A metal port shell must be grounded both to the card's bracket and to the module inside it, or it will radiate. This part does that along one wide side of the mouth. Two go on each card, so 400,000 a year.

Distances run inwards from the shell's front edge, and heights from the wall's outer face.

- Wall: 0.25 mm steel, 23.38 mm wide outside.
- Bracket: the edge of its opening stands 0.4 mm off the wall, from 2.9 to 3.76 mm behind the front edge.
- Circuit board: on the lower side its edge begins at 4.8 mm. Nothing outside the wall may reach it.
- Module: 22.58 mm wide. Its face lies anywhere from 0 to 0.3 mm off the wall's inner face, and slides in and out many times.

Contact points should be less than 4 mm apart. The part is fixed to the wall and must not snag the module.

One comb serves both contacts by folding round the wall's front edge. It is stamped from 0.05 mm hard stainless foil, thin enough to flex in gaps this small, and spot-welded to the wall.

Slits 0.3 mm wide divide it into eight fingers at 2.85 mm pitch, inside the 4 mm asked for. They start 0.55 mm behind the edge, so the fold stays whole and ties the fingers together. The comb is 22.5 mm wide.

Inside, each finger is a long arch standing 0.5 mm off the wall. With the module at its farthest, 0.3 mm, the arch is still pressed by 0.2 mm. Gentle slopes and a 10 mm radius let the module ride over it both ways.

Outside, a crest 3.3 mm back lies under the bracket's edge, and the tip ends at 4.6 mm, short of the board. The crest stands 0.7 mm in a 0.4 mm gap, so it is pressed by 0.3 mm. A crest of 0.405 mm would be pressed by only 0.005 mm and would not ground the shell reliably. The bracket is screwed to the underside of the circuit board and the shell stands on its top, so a 1.57 mm board that is 10% off in thickness shifts the gap by 0.16 mm, and on the side that widens so low a crest would lose touch. This one is still pressed by 0.14 mm there.

On the side that narrows, the crest is pressed by 0.46 mm. The tip stands at 0.6 mm to give the finger room to bend, but here it comes down on the wall, and the foil may take a set. Even pressed flat, the finger ends at 4.69 mm, short of the board. Contact resistance must be tested in all three gaps.

CAD program (FreeCAD, mm):

```python
"""Wide fingers."""

import math

import FreeCAD as App
import Part
from FreeCAD import Vector

WALL = 0.25
FOIL, FOIL_R, FOIL_BAND, FOIL_CREST, FOIL_TIP, FINGER_PITCH, SLIT, SLIT_X, PORT_GAP = 0.05, 0.5, 0.8, 3.3, (4.6, 0.6), 2.85, 0.3, 0.55, 0.4
WRAP_R, ARCH_X, ARCH_RUN, ARCH_RISE, ARCH_R = 0.075, 5, 3.2, 0.65, 10  # the inner fingers stand 0.5 into the port
CREST_PRESS = 0.3  # the outer crests stand this much higher than the gap to the bracket, which a board's thickness shifts by 0.16


def strip(points, thickness, radius):
    """The section of a bent strip, from the corners of its middle line and one inner radius for each bend."""
    points = [Vector(x, 0, z) for x, z in points]
    runs = [(b - a).normalize() for a, b in zip(points, points[1:])]
    normals = [Vector(-d.z, 0, d.x) for d in runs]
    left, right = [], []  # start, middle and end of each bend's arc, on either side of the strip
    for i, r in enumerate(radius):
        corner, d1, d2, n1, n2 = points[i + 1], runs[i], runs[i + 1], normals[i], normals[i + 1]
        turn = math.copysign(1, d2.cross(d1).y)
        middle_r = r + thickness / 2
        length = middle_r * math.tan(d1.getAngle(d2) / 2)
        start, end = corner - d1 * length, corner + d2 * length
        center = start + n1 * (turn * middle_r)
        out = (corner - center).normalize()
        for side, offset in ((left, thickness / 2), (right, -thickness / 2)):
            side.append((start + n1 * offset, center + out * (middle_r - turn * offset), end + n2 * offset))

    first, last = normals[0] * (thickness / 2), normals[-1] * (thickness / 2)
    edges = []
    p = points[0] + first
    for start, middle, end in left:
        edges += [Part.LineSegment(p, start).toShape(), Part.Arc(start, middle, end).toShape()]
        p = end
    for corner in (points[-1] + last, points[-1] - last):
        edges.append(Part.LineSegment(p, corner).toShape())
        p = corner
    for end, middle, start in reversed(right):
        edges += [Part.LineSegment(p, start).toShape(), Part.Arc(start, middle, end).toShape()]
        p = end
    edges.append(Part.LineSegment(p, points[0] - first).toShape())
    edges.append(Part.LineSegment(points[0] - first, points[0] + first).toShape())
    return Part.Face(Part.Wire(edges))


count = 8

front, outer, inner = -WRAP_R - FOIL / 2, FOIL / 2, -WALL - FOIL / 2
arch = [(ARCH_X + ARCH_RUN, inner), (ARCH_X, inner - ARCH_RISE), (ARCH_X - ARCH_RUN, inner)]
crest = [(FOIL_BAND, outer), (FOIL_CREST, PORT_GAP + CREST_PRESS - FOIL / 2), FOIL_TIP]
section = strip(
    [*arch, (front, inner), (front, outer), *crest], FOIL, [ARCH_R, ARCH_R, WRAP_R, WRAP_R, FOIL_R, FOIL_R]
)
width = count * FINGER_PITCH - SLIT
comb = section.extrude(Vector(0, width, 0)).translated(Vector(0, -width / 2, 0))

# each slit has a round root and runs out past the finger tips
root, end = SLIT_X + SLIT / 2, SLIT_X + 2 * ARCH_X
a, b = Vector(root, SLIT / 2, -1), Vector(root, -SLIT / 2, -1)
c, d = Vector(end, -SLIT / 2, -1), Vector(end, SLIT / 2, -1)
outline = Part.Wire([
    Part.Arc(a, Vector(SLIT_X, 0, -1), b).toShape(),
    Part.LineSegment(b, c).toShape(),
    Part.LineSegment(c, d).toShape(),
    Part.LineSegment(d, a).toShape(),
])
slit = Part.Face(outline).extrude(Vector(0, 0, 2))
slits = [slit.translated(Vector(0, (i - (count - 2) / 2) * FINGER_PITCH, 0)) for i in range(count - 1)]

result = comb.cut(slits).removeSplitter()
Part.show(result)
```
